- Floor of one switchboard cell and ceiling of the next, in a section 762 mm wide. 3,000 a year, all alike.
- Datum: section's left side x = 0, front y = 0.
- Bounded by side sheets at x 8 and 754 and a rear wall at y 510. The front posts fill 22 x 120 mm at each front corner. A wiring duct needs x 676 to the right side open, from y 22 to 182.
- Breaker cassettes, narrow or wide, fix with 6.3 mm tapping screws at y 14, x 91, 281, 407 and 597, and at x 189, y 390.
- Arc shields hang below from such screws at y 350, x 79, 299, 395 and 615.
- An earth jaw has M10 bolts at x 69, y 440 and 472. A pivot pin's end projects at x 301, y 170.
- Air and arc gas must rise at the right rear; no 12.5 mm finger may pass.
- A 110 kg breaker drawn out lifts the rear screw with 1.08 x 248/367 = 0.73 kN. There, a beam carries the front edge.

Six floors a line-up serve empty cells, single breakers and double ones, so I give every floor all the holes and make one part. It is 2 mm DC01, laser-cut, folded and welded in.

The front and rear edges are folded down 13 mm. The rear lip gives a face to weld to the cells' rear wall, and the front lip stiffens the open edge. The sides stay flat and are welded to the side sheets. The front corners are cut out for the posts, and the right front for the wiring duct.

The screws cut their own threads in 5 mm holes, so they need no nuts in the cell below. The earth jaw's bolts go through 11 mm holes, and another 11 mm hole clears the pivot pin's end.

Ten slots of 50 x 8 mm at the right rear pass air and gas, 40 cm² in all. At 8 mm wide they keep a finger out.

CAD program (FreeCAD, mm):

```python
"""Cell floor wide."""

import FreeCAD as App
import Part
from FreeCAD import Vector

WIDE = 762
SHEET, FRAME = 2, 3  # thicknesses, and the inside radii of their bends
PILOT = 5
CLEAR_M10 = 11
FRONT_POST, FRONT_FLANGE = 120, 22
BUS_FRONT = 512
CELL_BACK = BUS_FRONT - SHEET
WIREWAY, WIREWAY_Y = 86, 180
GAS_WAY_X, GAS_WAY_Y = 48, 410  # slots that lead air and arc gas from cell to cell up to the roof
FLOOR_LIP = 13
BREAKER_X, CASE_PITCH = 189, 316  # the main has two three-pole cases side by side
SHIELD_SCREWS = [(-110, 350), (110, 350)]
EARTH_U = -120
JAW_BOLTS = [(EARTH_U, 440), (EARTH_U, 472)]
RAMP_PIVOT = (112, 170)


def each_case(cases, points):
    return [(u + k * CASE_PITCH, other) for k in range(cases) for u, other in points]


def floor_screws(cases):
    return each_case(cases, [(-98, 14), (92, 14)]) + [(0, 390)]


def block(x0, x1, y0, y1, z0, z1):
    return Part.makeBox(x1 - x0, y1 - y0, z1 - z0, Vector(x0, y0, z0))


def rounded_block(x0, x1, y0, y1, z0, z1, radius):
    """A block whose two top edges along x are rounded."""
    solid = block(x0, x1, y0, y1, z0, z1)
    edges = [e for e in solid.Edges
             if abs(e.CenterOfMass.z - z1) < 1e-6 and abs(e.BoundBox.XLength - (x1 - x0)) < 1e-3
             and e.BoundBox.YLength < 1e-3]
    return solid.makeFillet(radius, edges)


def holes(diameter, centres, start, end):
    return [Part.makeCylinder(diameter / 2, end - start, Vector(x, y, start)) for x, y in centres]


def row(middle, span, pitch):
    """As many places at this pitch as fit into the span."""
    count = int(span // pitch) + 1
    return [middle + pitch * (k - (count - 1) / 2) for k in range(count)]


def both(width, inset, others):
    """Places at the same distance from the two sides of a section."""
    return [(x, other) for x in (inset, width - inset) for other in others]


def gas_way(width, start, end):
    x = width - GAS_WAY_X
    return [block(x - 25, x + 25, y - 4, y + 4, start, end) for y in row(GAS_WAY_Y, 150, 16)]


width = WIDE

edge, low = 2 * FRAME + SHEET, SHEET - FLOOR_LIP
outside = rounded_block(edge, width - edge, 0, CELL_BACK, low, SHEET, 2 * SHEET)
inside = rounded_block(edge, width - edge, SHEET, CELL_BACK - SHEET, low, 0, SHEET)
part = outside.cut(inside)

cuts = [block(x - FRONT_FLANGE, x + FRONT_FLANGE, y - FRONT_POST, y + FRONT_POST, low, SHEET)
        for x, y in both(width, 0, [0])]
cuts.append(block(width - WIREWAY, width, FRONT_FLANGE, WIREWAY_Y + SHEET, low, SHEET))
cuts += gas_way(width, low, SHEET)
cuts += holes(PILOT, [(BREAKER_X + u, y) for u, y in [*floor_screws(2), *each_case(2, SHIELD_SCREWS)]], 0, SHEET)
cuts += holes(CLEAR_M10, [(BREAKER_X + u, y) for u, y in [*JAW_BOLTS, RAMP_PIVOT]], 0, SHEET)
for tool in cuts:
    part = part.cut(tool)

result = part.removeSplitter()
Part.show(result)
```
